A small geared motor turns a microscope's lens turret through this pinion. Heights are measured down from the motor's mounting face.

- Turret wheel: 100 teeth, module 1, pressure angle 20°, of anodised aluminium. Its teeth lie from 1 to 6 mm, and its axis is 59 mm from the motor's.
- Below the teeth the wheel's body has a radius of 48 mm.
- Motor shaft: 2.96 mm, ending at 12 mm. Its last 6 mm has a flat, 1 mm from the axis.
- The turret takes up to 1 Nm and turns at 60°/s, in either direction.
- It must come off the shaft with a hex key.
- Clean and dry, beside optics, so no loose grease.
- Needed: 25 a year.

The centre distance settles the teeth: 2 x 59 - 100 = 18 at module 1. That is above the 17 at which a 20° tooth starts to be undercut.

At the wheel's 50 mm pitch radius 1 Nm is 20 N on the teeth. Over a 5 mm face that bends the root with about 13 MPa, little for brass. Brass also runs dry against the anodised wheel and hobs cleanly. The teeth are cut 0.1 mm thin for backlash.

Only 1 mm is free above the teeth, so the hub hangs below them, where the shaft has its flat. It is 10 mm across and 6 mm long, and passes 6 mm from the wheel's body. An M3 thread runs right across it, and a set screw bears on the flat. The 3 mm bore is reamed, so the pinion runs true on the shaft.

The model, in FreeCAD:

```python
"""Turret pinion. z = 0 is the underside of its teeth, 6 mm below the motor's mounting face; z points up to the motor."""

import math

import FreeCAD as App
import Part
from FreeCAD import Vector

BACKLASH = 0.1  # taken off each gear's teeth


class TURRET:
    module = 1
    face = 5


class PINION:
    teeth = 18
    bore = 3
    hub = 5
    hub_length = 6
    m = 3


def spur_gear(teeth, module):
    """Involute teeth of 20 degrees, the first on +x."""
    pitch = teeth * module / 2
    base, tip, root = pitch * cos(20), pitch + module, pitch - 1.25 * module

    def involute(r):
        return math.degrees(math.tan(math.acos(base / r)) - math.acos(base / r))

    def half(r):
        return 90 / teeth - math.degrees(BACKLASH / 2 / pitch) + involute(pitch) - involute(max(r, base))

    def spot(r, side, tooth):
        return polar(r, tooth * 360 / teeth + side * half(r))

    start = max(base, root)
    middle = (start + tip) / 2
    edges = []
    for k in range(teeth):
        if root < base:
            edges.append(Part.LineSegment(spot(root, -1, k), spot(base, -1, k)).toShape())
        edges.append(Part.Arc(spot(start, -1, k), spot(middle, -1, k), spot(tip, -1, k)).toShape())
        edges.append(Part.LineSegment(spot(tip, -1, k), spot(tip, 1, k)).toShape())
        edges.append(Part.Arc(spot(tip, 1, k), spot(middle, 1, k), spot(start, 1, k)).toShape())
        if root < base:
            edges.append(Part.LineSegment(spot(base, 1, k), spot(root, 1, k)).toShape())
        edges.append(Part.LineSegment(spot(root, 1, k), spot(root, -1, (k + 1) % teeth)).toShape())
    return Part.Face(Part.Wire(edges))


def sin(angle):
    return math.sin(math.radians(angle))


def cos(angle):
    return math.cos(math.radians(angle))


def polar(r, angle):
    return Vector(r * cos(angle), r * sin(angle), 0)


SET_SCREW = Vector(PINION.hub, 0, -PINION.hub_length / 2)

p = PINION
body = spur_gear(p.teeth, TURRET.module).extrude(Vector(0, 0, TURRET.face))
body = body.fuse(Part.makeCylinder(p.hub, p.hub_length, Vector(0, 0, -p.hub_length))).removeSplitter()
body = body.cut(Part.makeCylinder(p.bore / 2, 2 * p.hub_length, Vector(0, 0, -p.hub_length)))
# the set screw's thread goes through both sides of the hub
body = body.cut(Part.makeCylinder(p.m / 2, 2 * p.hub + 2, SET_SCREW + Vector(1, 0, 0), Vector(-1, 0, 0)))

result = body
Part.show(result)
```
